Heights are from the bench.
- Job: hold 1.5 mL of visible sample, stand unaided, and leave under 5 µL below a pipette tip 0.5 mm off the bottom.
- Cap: single right-hand thread, pitch 2; groove 11.4 across, 0.9 wide at its crest, 20° flanks, in a 10.6 bore. Sealed, its mouth is at 39.96.
- Seal: a 1.2 mm cord on a 7.8 plug presses on the rim at 44.4. The plug, 8.1 at most, reaches down to 43.2.
- Captive ring: 13 outside, 0.9 high, centred at 37.2. Its bore is 10.3 at the lower edge and opens to 11.2 above. It goes on from the foot, then stays and turns freely.
- Holes of 11.0 mm take all below the ring; the tube hangs on the ring with 500 N in a rotor.
- Rack: 30 teeth, 12° apart, for a 10.5 body and 10.8 profile, between 26.9 and 34.9.
- -80 to 121 °C; 5 million a year.

The tube must stand, yet gather its last drop. A cone with a 1.5 mm round tip leaves 1 µL under the pipette, and an open skirt round it carries the tube. The tip stays 0.8 mm off the bench, so its gate mark does not touch.

Clear medical polypropylene stands 121 °C and shows the sample. At 5 million a year it is injection moulded. The barrel tapers by 0.5° for release, and two slides form the thread, flange and bead.

The 11.2 mm thread leaves 0.1 mm a side in the cap's groove. A flat rim takes the seal.

The captive ring turns on a 10.1 mm seat between a 13 mm flange and a 10.9 mm bead. The bead has a ramp below, to let the ring on, and a square top to keep it. The seat's 27.7 mm² carries 500 N at 18 MPa, about 60% of yield, and flares into the flange.

Thirty ribs fit the rack's teeth. Their round lower ends help them in.

The part in FreeCAD (millimetres):

```python
"""Tube."""

import math
import FreeCAD as App
import Part
from FreeCAD import Vector

DRAFT = 0.5
EDGE_R = 0.15
LEAD_IN = 0.5
HEIGHT, NECK_D, NECK_H = 44.4, 10.4, 4.7
FLANGE_D, FLANGE_H, FLANGE_R = 13, 1.9, 0.4
SEAT_H, BEAD_D, BEAD_H, BEAD_LAND = 1.2, 10.9, 1.1, 0.4
SEAT_D, SEAT_LAND = 10.1, 0.4  # under the ring
GUSSET_D, GUSSET_R, BLEND_R = 10.6, 0.3, 1.5  # the seat flares into the flange, by which the tube hangs in a rotor
RIBS, RIB_D, RIB_R, RIB_H, RIB_TOP = 30, 10.8, 0.3, 5.3, 34.2
BODY_D, FOOT_D, SKIRT_H, SKIRT_WALL = 10.5, 9.9, 12.6, 0.6
MOUTH_D, CONE_TOP, CONE_ANGLE, CONE_WALL = 8.3, 18.2, 9, 0.8
MOUTH_FLARE = 0.1  # lead-in for the plug
TIP_Z, TIP_R = 0.8, 1.5
FLANGE_TOP = HEIGHT - NECK_H
SEAT_TOP = FLANGE_TOP - FLANGE_H
BEAD_TOP = SEAT_TOP - SEAT_H
BALL_Z = TIP_Z + CONE_WALL + TIP_R
THREAD_D, PITCH, RIDGE_TURNS = 11.2, 2, 2
THREAD_Z, CREST_W, FLANK, RUN_OUT = 39.4, 0.7, 20, 30
ORIGIN, AXIS = Vector(0, 0, 0), Vector(0, 0, 1)


def tan(degrees):
    return math.tan(math.radians(degrees))


def outline(*points):
    """Edges through the points (x, z) of the XZ plane. A third number is the radius of that corner."""
    places = [Vector(point[0], 0, point[1]) for point in points]
    edges, start = [], places[0]
    for before, corner, after, point in zip(places, places[1:], places[2:], points[1:]):
        if len(point) < 3:
            edges.append(Part.LineSegment(start, corner).toShape())
            start = corner
            continue
        radius = point[2]
        back = (before - corner).normalize()
        ahead = (after - corner).normalize()
        half = back.getAngle(ahead) / 2
        reach = radius / math.tan(half)
        middle = corner + (back + ahead).normalize() * (radius / math.sin(half) - radius)
        arc_start, arc_end = corner + back * reach, corner + ahead * reach
        edges.append(Part.LineSegment(start, arc_start).toShape())
        edges.append(Part.Arc(arc_start, middle, arc_end).toShape())
        start = arc_end
    edges.append(Part.LineSegment(start, places[-1]).toShape())
    return edges


def rib(length):
    """A drafted grip rib, flat at z = 0 and round at z = length."""
    half = outline((0, 0), (RIB_R, 0), (RIB_R - abs(length) * tan(DRAFT), length, 0.8 * RIB_R), (0, length), (0, 0))
    return Part.Face(Part.Wire(half)).revolve(ORIGIN, AXIS, 360)


def cone(radius, top):
    """Half section of the cone: the arc of its round tip, the end of the arc, and the point at the height top."""
    middle, end = [Vector(radius * math.cos(a), 0, BALL_Z - radius * math.sin(a))
                   for a in (math.radians((90 + CONE_ANGLE) / 2), math.radians(CONE_ANGLE))]
    arc = Part.Arc(Vector(0, 0, BALL_Z - radius), middle, end).toShape()
    return arc, (end.x, end.z), (end.x + (top - end.z) * tan(CONE_ANGLE), top)


def thread(start, end, play=0):
    """The ridge between two angles, counted from THREAD_Z on the -x side. It runs out at both ends."""
    depth = (THREAD_D - NECK_D) / 2 + EDGE_R
    crest = (CREST_W + play) / 2
    base = crest + depth * tan(FLANK)
    sections = []
    for angle in range(int(start), int(end) + 1, RUN_OUT // 2):
        sunk = 0.8 * depth * max(0, 1 - min(angle - start, end - angle) / RUN_OUT) ** 2
        turn = math.radians(180 + angle)
        outward = Vector(math.cos(turn), math.sin(turn), 0)
        x, z = (THREAD_D + play) / 2 - sunk, THREAD_Z + PITCH * angle / 360
        points = [outward * (x + dx) + Vector(0, 0, z + dz)
                  for dx, dz in ((0, -crest), (0, crest), (-depth, base), (-depth, -base))]
        sections.append(Part.makePolygon(points + [points[0]]))
    return Part.makeLoft(sections, True, False, False, 8)


neck, flange, seat, bead, body = NECK_D / 2, FLANGE_D / 2, SEAT_D / 2, BEAD_D / 2, BODY_D / 2
skirt, mouth = FOOT_D / 2 - SKIRT_WALL, MOUTH_D / 2
blend, gusset = (seat, BEAD_TOP + SEAT_LAND), (GUSSET_D / 2, SEAT_TOP)

outer_arc, outer_tip, outer_top = cone(TIP_R + CONE_WALL, SKIRT_H)
inner_arc, inner_tip, inner_top = cone(TIP_R, CONE_TOP)
wall = outline(
    outer_tip, (*outer_top, EDGE_R), (skirt - SKIRT_H * tan(DRAFT), SKIRT_H, EDGE_R),
    (skirt, 0, EDGE_R), (FOOT_D / 2, 0, EDGE_R), (body, RIB_TOP),
    (body, BEAD_TOP - BEAD_H), (bead, BEAD_TOP - BEAD_LAND), (bead, BEAD_TOP), (seat, BEAD_TOP, EDGE_R),
    (*blend, BLEND_R), (*gusset, GUSSET_R), (flange, SEAT_TOP, FLANGE_R), (flange, FLANGE_TOP, FLANGE_R),
    (neck, FLANGE_TOP, EDGE_R), (neck, HEIGHT, EDGE_R),
    (mouth + MOUTH_FLARE, HEIGHT), (mouth, HEIGHT - LEAD_IN), inner_top, inner_tip)
bottom = outline((0, BALL_Z - TIP_R), (0, BALL_Z - TIP_R - CONE_WALL))
tube = Part.Face(Part.Wire([outer_arc] + wall + [inner_arc] + bottom)).revolve(ORIGIN, AXIS, 360)

rod = rib(-RIB_H).translated(Vector(RIB_D / 2 - RIB_R, 0, RIB_TOP))
ribs = [rod.rotated(ORIGIN, AXIS, i * 360 / RIBS) for i in range(RIBS)]

result = tube.fuse(thread(0, 360 * RIDGE_TURNS)).fuse(ribs)
Part.show(result)
```
